Design the core of the outer aileron on the right wing of a sailplane drone; glass-cloth facings 0.25 mm thick will be glued over both faces. It hinges along the wing's flat underside and swings 25 degrees up and 15 down. From the panel joint it spans 558 to 1,103.5 mm. The trailing edge lies 58.5 mm behind the hinge at the inner end, 48.5 at 753 mm, 36.5 at 955 mm and 25.5 at the outer end, and is 1 mm thick with its facings. At the hinge the wing is 12 mm thick at the inner end and 5.9 at the outer, with an upper skin 1 mm thick that the aileron's nose must pass beneath. A control horn with a foot 8 mm wide, reaching 22 mm behind the hinge, is let in at 731 mm. Air load twists it with about 0.2 N m at 120 km/h. Forty a year.

With stiff facings outside, the core only has to hold them apart and keep its shape. Rigid structural foam of about 150 kg/m³ does that for under 20 g, and a router cuts the taper straight from a block without a mould.

The underside is flat, which gives the hinge and the lower facing a plain surface and lets the block lie on the table. The top curves down to an edge 0.5 thick, so that the facings bring it to 1.

The nose stands upright, 0.5 behind the hinge line. With its facings it is 9.6 high at the inner end and 4.0 at the outer. When the aileron goes up, its top corner swings forward under the upper skin, and this height leaves 1.5 to 0.9 of room as it enters. At the full 25 degrees the top behind the corner has risen towards the skin's rear edge, 0.5 ahead of the hinge. The least room is there, about 0.8 at the inner end and 0.7 at the outer, so the aileron still clears.

A notch 8.2 wide goes right through the core at 731 and reaches 22.1 behind the hinge. The horn's foot fills it and can be bonded to both facings as well as to the foam.

The part in CadQuery (millimetres):

```python
"""Right outer aileron."""

import math
import cadquery as cq

SEAM = 0.09  # half the glue line between two trimmed edges
HINGE = 710
PLANFORM = [(100, 515, 793), (500, 521, 793), (800, 526.5, 791), (1053, 532, 786.5), (1405, 542, 777), (1806, 559, 758.5), (2008, 571.5, 746.5),
            (2158, 585.5, 735.5), (2260, 598.5, 726), (2363, 619, 712), (2415, 638, 703), (2445, 657, 696), (2457, 674, 691)]
SKIN, EDGE = 1.0, 1.0  # skin with its laminate, trailing edge
OUTER = dict(start=1053, length=1105, thick=(26, 15), rear=(100, 90))
HINGE_GAP = 0.5
FACING = 0.25  # glass cloth at 45 degrees on both faces of each control surface; the epoxy that bonds it to the core also wets it out
ARM_Y = 20
HORN_FOOT = (22, 8)
AILERON = dict(ends=(558, 1103.5), bay=711)


def faired(rows, at):
    """A table's values at a place, on fair curves through its rows."""
    def slope(k, i):
        a, b, c = rows[(m := min(max(k, 1), len(rows) - 2)) - 1:m + 2]
        p, q = (b[i] - a[i]) / (b[0] - a[0]), (c[i] - b[i]) / (c[0] - b[0])
        return p + (q - p) * (2 * rows[k][0] - a[0] - b[0]) / (c[0] - a[0])

    k = min(max(sum(r[0] <= at for r in rows) - 1, 0), len(rows) - 2)
    h = rows[k + 1][0] - rows[k][0]
    t = (at - rows[k][0]) / h
    return [(1 - t) ** 2 * ((1 + 2 * t) * rows[k][i] + t * h * slope(k, i)) + t * t * ((3 - 2 * t) * rows[k + 1][i] + (t - 1) * h * slope(k + 1, i))
            for i in range(1, len(rows[0]))]


def steps(a, b, most):
    count = math.ceil(abs(b - a) / most)
    return [a + (b - a) * k / count for k in range(count + 1)]


def along(size, y):
    root, end = OUTER[size]
    return root + (end - root) * y / OUTER["length"]


def tail_at(y):
    return HINGE - faired(PLANFORM, OUTER["start"] + y)[1]


def hinge_height(y):
    """Height of the wing section's top above the hinge line."""
    thick, rear = along("thick", y), along("rear", y)
    u = rear / (rear - tail_at(y))
    fall = thick - min(EDGE, thick / 3)
    return thick - fall * u * u * (4 - u) / 3


def core_section(y):
    """The core's outline, inside the facing. The nose tucks under the wing's upper skin."""
    tail, full = tail_at(y), hinge_height(y)
    thick = 0.9 * (full - SKIN - 0.4)
    middle = tail * (full - thick) / (full - EDGE) - 2
    crown, edge = thick - 2 * FACING, EDGE - 2 * FACING
    return (
        cq.Workplane("XZ", origin=(0, -y, 0))
        .moveTo(-HINGE_GAP, 0)
        .lineTo(-HINGE_GAP, crown)
        .bezier([(middle, crown), (tail + FACING, edge)], includeCurrent=True)
        .lineTo(tail + FACING, 0)
        .close()
        .val()
    )


# The core, of rigid structural foam of about 150 kg/m3. Its flat face is z = 0.
core = cq.Workplane(obj=cq.Solid.makeLoft([core_section(y) for y in steps(*AILERON["ends"], 80)]))

horn_notch = (
    cq.Workplane("XY", origin=(0, -(AILERON["bay"] + ARM_Y), -1))
    .rect(2 * (HORN_FOOT[0] + SEAM), HORN_FOOT[1] + 2 * SEAM)
    .extrude(25)
    .edges("|Z")
    .fillet(3.2 + SEAM)
)

result = core.cut(horn_notch)
```
